- Joins a robot's lower arm to its forearm and holds the elbow drive.
- Datum: elbow axis, running left to right, and the robot's middle plane.
- Elbow reducer: 160 mm body, flange seat 90 mm right of the plane, sixteen M8 screws on 175.
- Its motor, on the same axis: 70 mm pilot, M6 on 90, face 22 mm right, body to the left. Grease stands between the two.
- Forearm drive: axis 100 mm above, face 125 mm ahead, 192 mm pilot, eight M6 on 206.
- Covers close the left end (120 mm out) and the back (115 mm behind).
- Cable gland M36x1.5 on the right, 120 mm up; air outlet M14x1 on the left, 150 mm up.
- Grease inlet M10x1 for the elbow reducer at the back, 48 mm right and 18 mm below the axis. Cable bracket under the back cover: two M5, 18 mm apart, 73 mm up.
- Stops: 30 mm buffers on the lower arm, 137 mm from the axis, met end on 3° past -75° and +110°, with 14 kN. They stand 119 mm right of the plane, on both flanks of a 30 mm lug that points 72.5° below straight ahead when the lower arm is upright.
- Peak torque 1,030 N m. Dusty air. 1,000 a year.

Two crossing drives have to sit in one light shell, so this is a cored sand casting in A356-T6: a barrel 238 mm across with 9 mm walls, crossed by a nose 221 mm across.

Reducer and motor share a shaft line. Both pilots, 160 and 70 mm, are therefore bored from the right in one set-up. The wall between them is 21 mm thick. The motor's M6 holes are about 17 mm deep with their tips, so they stay blind and the grease can't leak along the screws.

On the nose, the ring between the 192 pilot and the 221 outside is 14.5 mm wide, and the M6 threads sit in its middle.

Two cast lugs meet the stop buffers. They nearly mirror each other front to back, and each has a web that leads the blow into the housing.

The model, in build123d:

```python
"""Elbow housing."""

from bisect import bisect
from functools import cache
from itertools import accumulate
from math import copysign, cos, pi, radians, sin, tan
from typing import NamedTuple
from build123d import *

J4_OFFSET = 100
LIMITS = {"J1": (-155, 155), "J2": (-140, 65), "J3": (-75, 110), "J4": (-180, 180), "J5": (-115, 115), "J6": (-360, 360)}
STOCK, UPRIGHT_STOCK, DRAFT = 3, 5, 1.5  # machining stock on castings, more where the pattern gets draft; degrees
REAM_STOCK = 0.25
PITCH = {3: 0.5, 4: 0.7, 5: 0.8, 6: 1, 8: 1.25, 10: 1.5, 12: 1.75, 16: 2}
DOWEL_LENGTH = {4: 12, 6: 16, 8: 20}  # ISO 8734 m6, by diameter: half is pressed in, half lies in a slot of the next piece
DOWEL_UNDER = 0.01
MARK = 8
MARK_DEEP = 4
SQUEEZED = 0.8  # what is left of a gasket or a face O-ring when fitted


class Servo(NamedTuple):
    """A housed AC servo motor. Lengths run from the flange's face."""
    frame: float
    pilot: float
    pilot_high: float
    pcd: float
    screw: int
    flange: float
    shaft: float
    shaft_long: float
    key: int
    key_at: float
    rotor: float
    stator_end: float
    brake_end: float
    length: float
    cap: float
    power_at: float
    signal_at: float


class Cycloid(NamedTuple):
    """A single-crank cycloidal reducer. Lengths run from the carrier's output face."""
    body: float
    flange: float
    pcd: float
    screws: int
    screw: int
    case_from: float
    flange_from: float
    flange_to: float
    length: float
    carrier: float
    out_pcd: float
    out_screw: int
    crank: float
    bore: float
    crank_to: float
    ratio: int
    throw: float
    grease_angle: float


J3_MOTOR = Servo(80, 70, 3, 90, 6, 9, 19, 35, 6, 20, 42, 140, 182, 214, 72, 160, 197)
J3_UNIT = Cycloid(160, 190, 175, 16, 8, 4, 13, 27, 65, 134, 104, 10, 52, 36, 64, 121, 0.4, -90)
J3_RING = (70, 1.5)
WAVE_SCREWS = 12
J3_BUFFER = (30, 30, 8, 12)
AIR_THREAD = 14
J3_FACE = 117
HEAD_LUG = 30
HEAD_LUG_ANGLE = -72.5
J3_STOP_RADIUS = 137
BARREL, BARREL_LEFT, BARREL_RIGHT, BARREL_WALL, BARREL_MOUTH = 119, -120, 115, 9, 99
J3_MOTOR_FACE, ELBOW_REAR, ELBOW_FRONT, ELBOW_WAIST, ELBOW_NOSE, ELBOW_ROOM = 22, -115, 125, 113, 110.5, 93.5
GLAND_AT = 120
GLAND_BOSS = 40
GLAND_THREAD = 36
AIR_OUT, AIR_BOSS, AIR_FACE = 150, 22, -114
PAD_FACE, PAD_MID, PAD_FROM, PAD_TO, PAD_HIGH, PAD_PLUG = -124, -18, -46, 74, 70, 48
J3_OVERRUN, ELBOW_LUG, ELBOW_LUG_TAIL = 3, (19, 22), (46, 108)  # degrees past the limits; width and thickness of the two stop lugs, and where their backs run out
ELBOW_LUG_FROM = {-1: 107, 1: 112}  # rear and front
REAR_DOME = [(0, 103, 42, 202, (2.1, 3.6), 88), (38, 71, 43, 186, (3, 2.2), 122), (65, 67, 45, 180, (3.2, 2.3), 122), (76, 58, 58, 172, (3.4, 3), 122)]
REAR_OPENING = [(-84, 80, 10), (84, 80, 10), (70, 140, 30), (42, 184, 30), (-42, 184, 30), (-70, 140, 30)]
J4_PILOT = 192


def above(z, x=0, y=0):
    return Plane((x, y, z), (1, 0, 0), (0, 0, 1))


def right(x, y=0, z=0):
    return Plane((x, y, z), (0, 1, 0), (1, 0, 0))


def left(x, y=0, z=0):
    return Plane((x, y, z), (0, 1, 0), (-1, 0, 0))


def front(y, x=0, z=0):
    return Plane((x, y, z), (1, 0, 0), (0, 1, 0))


def rear(y, x=0, z=0):
    return Plane((x, y, z), (1, 0, 0), (0, -1, 0))


def polar(radius, angle):
    return radius * cos(radians(angle)), radius * sin(radians(angle))


def ring(pcd, count, start=0.0):
    return [polar(pcd / 2, start + 360 * k / count) for k in range(count)]


def grid(wide, high, at=(0, 0)):
    return [(at[0] + i * wide / 2, at[1] + j * high / 2) for i, j in ((1, 1), (-1, 1), (-1, -1), (1, -1))]


def swung(points, angle, shift=0.0):
    c, s = polar(1, angle)
    return [((u + shift) * c - v * s, (u + shift) * s + v * c) for u, v in points]


def motor_ring(motor):
    return ring(motor.pcd, 4, 45)


def case_ring(unit):
    return ring(unit.pcd, unit.screws if isinstance(unit, Cycloid) else WAVE_SCREWS)


class Seat(NamedTuple):
    """A round face or bore. cored: the opening that is there already; boss: a spigot left standing; lead: the chamfer at the mouth of a fit."""
    name: str
    d: float
    floor: float = 0
    top: float = 0
    at: tuple = (0, 0)
    cored: float = 0
    boss: float = 0
    lead: float = 0


class Flat(NamedTuple):
    """An oblong face."""
    name: str
    wide: float
    high: float
    at: tuple = (0, 0)
    floor: float = 0
    top: float = 2 * STOCK
    corner: float = 25


class Slot(NamedTuple):
    """A slot on a ray from at; near and far are the centres of its round ends."""
    name: str
    wide: float
    near: float
    far: float
    angle: float
    floor: float
    top: float = 0
    at: tuple = (0, 0)


class Track(NamedTuple):
    """An oblong groove for an O-ring, by its centre line."""
    name: str
    wide: float
    high: float
    corner: float
    d: float
    floor: float


class Holes(NamedTuple):
    """Drilled holes. thread: the tapped depth; sink: diameter and depth of a counterbore."""
    name: str
    points: list
    d: float
    depth: float
    top: float = 0
    thread: float = 0
    pitch: float = 0
    sink: tuple = ()
    reamed: float = 0

    @property
    def drill(self):
        return round(self.d) - REAM_STOCK if self.reamed else self.d - self.pitch


class Side(NamedTuple):
    """All that is cut from one direction."""
    name: str
    plane: Plane
    features: list


def tapped(name, points, size, thread, top=0.0, pitch=0.0, sink=()):
    pitch = pitch or PITCH[size]
    return Holes(name, points, size, thread + 3 * pitch, top, thread, pitch, sink)


def ring_seat(bore, cord, top):
    """A recess for an O-ring at the mouth of a pilot."""
    return Seat("O-ring seat", round(bore + 2.5 * cord), top - SQUEEZED * cord, top, cored=bore - 8)


def dowel_holes(points, d, top=0.0):
    return Holes("dowel hole", points, d - DOWEL_UNDER, DOWEL_LENGTH[d] / 2 + 3, top, reamed=DOWEL_LENGTH[d] / 2 + 1)


def zero_mark(wide, start, end, angle, floor, top=0.0, at=(0, 0)):
    return Slot("zero mark", wide, start + wide / 2, end, angle, floor, top, at)


def grease_port(name, points, depth, top=0.0, sink=()):
    return Holes(name, points, 10, depth, top, 11 + sum(sink[1:]), 1, sink)


SIDE_DOME_HOLES = ring(218, 6, -11)
REAR_DOME_HOLES = [(-70, 57), (70, 57), (-82, 138), (82, 138)]
PAD_HOLES = grid(71, 49, (1, PAD_MID))
BRACKET_HOLES = [(-9, -27), (9, -27)]
J4_HOUSING_HOLES = ring(206, 8, 22.5)
J4_DOWEL = (103, 0)
ELBOW_SIDES = [
    Side("reducer end", right(BARREL_RIGHT), [
        Seat("barrel end", 2 * BARREL + 2, 0, 22, cored=180),
        Seat("gland boss", 2 * GLAND_BOSS + 4, 0, 18, (0, GLAND_AT)),
        Seat("flange recess", J3_UNIT.flange + 2, J3_FACE - J3_UNIT.flange_to - BARREL_RIGHT, cored=154),
        Seat("case pilot", J3_UNIT.body, J3_FACE - J3_UNIT.length - 1 - BARREL_RIGHT, J3_FACE - J3_UNIT.flange_to - BARREL_RIGHT, cored=130, lead=1),
        Seat("motor pilot", J3_MOTOR.pilot, J3_MOTOR_FACE - STOCK - 1 - BARREL_RIGHT, J3_MOTOR_FACE + 21 - BARREL_RIGHT, cored=64, lead=0.5),
        tapped("case screws", case_ring(J3_UNIT), 8, 19, J3_FACE - J3_UNIT.flange_to - BARREL_RIGHT),
        zero_mark(MARK, J3_UNIT.flange / 2 - 4, BARREL + 2, 0, -MARK_DEEP),
        tapped("cable gland", [(0, GLAND_AT)], GLAND_THREAD, 36, pitch=1.5)]),
    Side("motor end", left(BARREL_LEFT), [
        Seat("dome face", 2 * BARREL + 8, 0, 2 * STOCK, cored=2 * BARREL_MOUTH),
        Seat("motor face", 116, BARREL_LEFT - J3_MOTOR_FACE, BARREL_LEFT - J3_MOTOR_FACE + STOCK, cored=J3_MOTOR.pilot),
        ring_seat(*J3_RING, BARREL_LEFT - J3_MOTOR_FACE),
        Seat("air boss", 2 * AIR_BOSS + 8, BARREL_LEFT - AIR_FACE, 0, (0, -AIR_OUT)),
        tapped("motor screws", motor_ring(J3_MOTOR), 6, 13, BARREL_LEFT - J3_MOTOR_FACE),
        tapped("dome screws", SIDE_DOME_HOLES, 5, 12),
        tapped("air outlet", [(0, -AIR_OUT)], AIR_THREAD, 16, BARREL_LEFT - AIR_FACE, 1)]),
    Side("front", front(ELBOW_FRONT, 0, J4_OFFSET), [
        Seat("J4 face", 2 * ELBOW_NOSE + 2, 0, STOCK, cored=180),
        Seat("J4 pilot", J4_PILOT, -5, cored=180, lead=0.8),
        tapped("J4 housing screws", J4_HOUSING_HOLES, 6, 18),
        dowel_holes([J4_DOWEL], 6)]),
    Side("rear", rear(ELBOW_REAR), [
        Flat("dome face", 212, 184, (0, 126), top=STOCK),
        Flat("pad", 150, 96, (14, PAD_MID), ELBOW_REAR - PAD_FACE, ELBOW_REAR - PAD_FACE + STOCK),
        tapped("dome and bracket screws", REAR_DOME_HOLES + [(u, v + J4_OFFSET) for u, v in BRACKET_HOLES], 5, 12),
        tapped("pad holes", PAD_HOLES, 6, 10, ELBOW_REAR - PAD_FACE),
        grease_port("grease inlet", [(PAD_PLUG, PAD_MID)], 66, ELBOW_REAR - PAD_FACE)])]


def outline(points):
    """A face through corners (u, v), or (u, v, radius) where they are rounded."""
    with BuildSketch() as sketch:
        Polygon(*[p[:2] for p in points], align=None)
        for u, v, *radius in points:
            if radius:
                fillet(sketch.vertices().sort_by_distance((u, v, 0))[0], radius[0])
    return sketch.sketch


def revolved(points, plane=Plane.XY):
    """A round solid about the plane's normal, from corners (radius, height)."""
    with BuildPart() as solid:
        with BuildSketch(Plane.XZ):
            add(outline(points))
        revolve(axis=Axis.Z)
    return plane * solid.part


def rod(d, low, high, plane=Plane.XY):
    return Solid.make_cylinder(d / 2, high - low, plane.offset(low))


def drafted(sketch, plane, up, down=0.0, draft=DRAFT):
    """A prism that narrows both ways from its parting plane."""
    with BuildPart() as prism:
        for amount in filter(None, (up, -down)):
            extrude(plane * sketch, amount, taper=draft)
    return prism.part


def section(x, y0, y1, z0, z1, n, mid, slope=0.0):
    """A full ellipse across X: y0 to y1 wide at height mid, z0 to z1 high. n: 2 round, 6 nearly square, or (above, below). Both halves lean in by slope."""
    y, half, edges = (y0 + y1) / 2, (y1 - y0) / 2, []
    for high, power in zip((z1 - mid, z0 - mid), n if isinstance(n, tuple) else (n, n)):
        lean = slope * abs(high)
        turns = [k * pi / 400 for k in range(401)]
        rise = [abs(sin(t)) ** (2 / power) if 0 < k < 400 else 0 for k, t in enumerate(turns)]
        fine = [Vector(x, y + (half - lean * r) * copysign(abs(cos(t)) ** (2 / power), cos(t)), mid + high * r) for t, r in zip(turns, rise)]
        run = [0, *accumulate((b - a).length for a, b in zip(fine, fine[1:]))]
        spots = [(bisect(run, s := run[-1] * k / 12) - 1, s) for k in range(1, 12)]
        points = [fine[0], *(fine[i] + (fine[i + 1] - fine[i]) * ((s - run[i]) / (run[i + 1] - run[i])) for i, s in spots), fine[-1]]
        ways = [Vector(0, -lean, way * high).normalized() * (run[-1] / 12) for way in (1, -1)]
        edges.append(Edge.make_spline(points, ways, parameters=list(range(13)), scale=False))
    return Wire(edges)


BACKWARD = Plane((0, 0, 0), (0, -1, 0), (0, 0, 1))


def cutter(feature):
    """The room that a machined feature clears, on its side's plane."""
    f = feature
    if isinstance(f, Flat):
        with BuildPart() as room:
            with BuildSketch(above(f.floor, *f.at)):
                RectangleRounded(f.wide, f.high, f.corner)
            extrude(amount=f.top - f.floor + 1)
        return [room.part]
    if isinstance(f, Slot):
        with BuildPart() as room:
            with BuildSketch(above(f.floor, *f.at)):
                with Locations(polar((f.near + f.far) / 2, f.angle)):
                    SlotCenterToCenter(f.far - f.near, f.wide, rotation=f.angle)
            extrude(amount=f.top - f.floor + 1)
        return [room.part]
    if isinstance(f, Track):
        with BuildPart() as room:
            with BuildSketch():
                RectangleRounded(f.wide + f.d, f.high + f.d, f.corner + f.d / 2)
                RectangleRounded(f.wide - f.d, f.high - f.d, f.corner - f.d / 2, mode=Mode.SUBTRACT)
            extrude(amount=f.floor)
        return [room.part]
    r = f.d / 2
    if isinstance(f, Seat):
        mouth = [(r, f.top - f.lead), (r + f.lead, f.top)] if f.lead else [(r, f.top)]
        return [revolved([(f.boss / 2, f.floor), (r, f.floor), *mouth, (f.boss / 2, f.top)], above(0, *f.at))]
    core, sized = f.drill / 2, f.thread or f.reamed
    points = [(0, -f.depth - core * tan(radians(20))), (core, -f.depth)]
    points += [(core, -sized), (r, -sized)] if sized else []
    points += [(r, -f.sink[1]), (f.sink[0] / 2, -f.sink[1]), (f.sink[0] / 2, 0)] if f.sink else [(r, 0)]
    hole = revolved([*points, (0, 0)])
    return [Pos(u, v, f.top) * hole for u, v in f.points]


def machine(sides):
    """Cuts the faces, seats and holes of each side from the part that is being built."""
    add([side.plane * room for side in sides for feature in side.features for room in cutter(feature)], mode=Mode.SUBTRACT)


def blend(part, radius):
    """Rounds the seam along which the last feature runs into the rest."""
    fillet(part.edges(Select.NEW), radius)


def dome_section(row, inset=0.0, depth=None):
    deep, half, low, high, full, mid = row
    return BACKWARD * section(deep if depth is None else depth, inset - half, half - inset, low + inset, high - inset, full, mid)


def round_row(y, radius):
    return -y, radius, J4_OFFSET - radius, J4_OFFSET + radius, 2, J4_OFFSET


@cache
def elbow_form():
    with BuildSketch() as pad:
        low, high, prong = PAD_MID - PAD_HIGH / 2, PAD_MID + PAD_HIGH / 2, 22
        add(outline([(PAD_FROM, low, 10), (PAD_TO, low, 34), (PAD_TO, high, 34), (PAD_FROM, high, 10),
                     (PAD_FROM, high - prong, 10), (-3, high - prong, 8), (-3, low + prong, 8), (PAD_FROM, low + prong, 10)]))
    with BuildPart() as elbow:
        add(rod(2 * BARREL, BARREL_LEFT - UPRIGHT_STOCK, BARREL_RIGHT + UPRIGHT_STOCK, right(0).rotated((-90, 0, 0))))
        add(Solid.make_loft([dome_section(round_row(ELBOW_FRONT + STOCK, ELBOW_NOSE)), dome_section(round_row(0, ELBOW_WAIST)),
                             dome_section(REAR_DOME[0], -2, STOCK - ELBOW_REAR)], ruled=True))
        blend(elbow, 5)
        add(revolved([(0, 70), (GLAND_BOSS + 2, 70), (GLAND_BOSS, BARREL_RIGHT + 2, 4), (0, BARREL_RIGHT + 2)], right(0, 0, GLAND_AT)))
        add(revolved([(0, 70), (AIR_BOSS + 2, 70), (AIR_BOSS, 2 - AIR_FACE, 4), (0, 2 - AIR_FACE)], left(0, 0, AIR_OUT)))
        add(drafted(pad.sketch, rear(-102), STOCK - PAD_FACE - 102))
        blend(elbow, 3)
        (wide, thick), ray, face, far = ELBOW_LUG, HEAD_LUG_ANGLE - LIMITS["J3"][0] + J3_OVERRUN, HEAD_LUG / 2 + J3_BUFFER[1], J3_STOP_RADIUS + J3_BUFFER[0] / 2
        root, toe, heel = swung([(BARREL - 22, face), (far, face), (far, face + thick)], ray)
        for side, start in ELBOW_LUG_FROM.items():  # stop lugs, each with a web to the housing
            lug = [root, (*toe, 3), (*heel, 8), ELBOW_LUG_TAIL]
            web = [root, (-ELBOW_REAR - 3, root[1] + 3), (-ELBOW_REAR - 3, heel[1] + 6, 3), (ELBOW_LUG_TAIL[0], ELBOW_LUG_TAIL[1] - 2)]
            for corners, x, long in ((lug, start, wide), (web, BARREL_MOUTH - 3, start - BARREL_MOUTH + 4)):
                extrude(right(x) * outline([(side * u, *rest) for u, *rest in corners]), long, (1, 0, 0))
    return elbow.part


@cache
def elbow_room():
    flange, wall, inside = J3_FACE - J3_UNIT.flange_to + STOCK, J3_MOTOR_FACE - STOCK, BARREL - BARREL_WALL
    with BuildPart() as room:
        add(Solid.make_loft([dome_section(round_row(ELBOW_FRONT - 24, ELBOW_NOSE - 8)), dome_section(round_row(0, ELBOW_WAIST - 9)),
                             dome_section(REAR_DOME[0], 7, -ELBOW_REAR - 18)], ruled=True))
        add(rod(2 * ELBOW_ROOM, 0, ELBOW_FRONT + 8, front(0, 0, J4_OFFSET)))
        with BuildSketch(rear(ELBOW_REAR + 30)):  # opening under the rear dome
            add(outline(REAR_OPENING))
        extrude(amount=38)
        add(revolved([(0, BARREL_LEFT - 8), (BARREL_MOUTH, BARREL_LEFT - 8), (BARREL_MOUTH, BARREL_LEFT + 18, 4), (inside, BARREL_LEFT + 26, 6), (inside, 78, 6), (0, 78)], right(0)))
        add(revolved([(0, wall), (90, wall, 14), (90, 52, 5), (97, 60, 5), (97, 80, 2), (103, 86, 3), (103, 130), (0, 130)], right(0)), mode=Mode.SUBTRACT)  # cup of the J3 reducer
        add(rod(2 * GLAND_BOSS - 16, 94, 130, right(0, 0, GLAND_AT)), mode=Mode.SUBTRACT)
        add(rod(26, 60, -AIR_FACE - 12, left(0, 0, AIR_OUT)))
        add(rod(24, 70, 130, rear(0, PAD_PLUG, PAD_MID)), mode=Mode.SUBTRACT)  # boss of the grease way
        add([rod(16, 101, 130, rear(0, u, v)) for u, v in PAD_HOLES[:2]], mode=Mode.SUBTRACT)
        add(revolved([(0, 0), (32, 0), (32, J3_MOTOR_FACE + 21), (68, J3_MOTOR_FACE + 21, 3), (68, 54), (77, 54), (77, flange), (93, flange), (93, BARREL_RIGHT + 8), (0, BARREL_RIGHT + 8)], right(0)))
    return room.part


with BuildPart() as elbow:
    add(elbow_form())
    add(elbow_room(), mode=Mode.SUBTRACT)
    machine(ELBOW_SIDES)

result = elbow.part
```
